The welded hood of a dispensing machine is lowered onto its base in one piece, and at the back this member ties the feet of the two rear posts together. The posts are 38.1 mm square tube with their facing sides 903.8 mm apart, and stand on the base's corner posts. The base's top rail runs between these, level with their tops; its upper face is the datum, and it is as deep as the posts. A steel deck ends 2 mm in front of the posts with its top 16 mm above the datum, and the rear panel's opening should begin no more than 30 mm above it. It carries no weight of its own but must keep the posts square while the hood is welded, coated and lifted; 60 are needed a year, for use indoors.

The member only has to keep two posts apart and square, so a length of stock tube does it. I saw mild steel tube, 38.1 x 25.4 mm with a 2.1 mm wall, to 903.8 mm, and weld it between the posts.

Laid flat, its 38.1 mm side matches the posts, so front and back come out flush and the panel has an even surround. Its 25.4 mm height keeps the panel's opening low. It also stands about 9 mm above the deck, so a screw that rolls back stays on the deck.

Flat bar would be simpler but would twist under the heat of welding. A tube welded shut at both ends traps air that blows through the last of the seam, so one 4.5 mm hole in the middle of the underside lets it out. There it faces the base and is not seen. The sill is coated with the hood.

The model, in CadQuery:

```python
"""Rear sill, the way up it is fitted, with x along it. Origin in the tube's middle, 12.7 mm above the top of the base's rail."""

import cadquery as cq

CLEAR = {3: 3.4, 4: 4.5, 5: 5.5, 6: 6.6, 8: 9}
TUBE = 38.1
SILL = 25.4
TUBE_R = 4
HOOD_WALL = 2.1
WIDTH = 980
INNER_W = WIDTH - 2 * TUBE


def tube(length, wall, height=TUBE):
    outside = cq.Workplane("XY").box(length, TUBE, height).edges("|X").fillet(TUBE_R)
    inside = (
        cq.Workplane("XY")
        .box(length, TUBE - 2 * wall, height - 2 * wall)
        .edges("|X")
        .fillet(TUBE_R - wall)
    )
    return outside.cut(inside)


length = INNER_W
height = SILL

rail = tube(length, HOOD_WALL, height)
hole = cq.Workplane("XY", origin=(0, 0, -height / 2)).circle(CLEAR[4] / 2).extrude(HOOD_WALL)

result = rail.cut(hole)
```
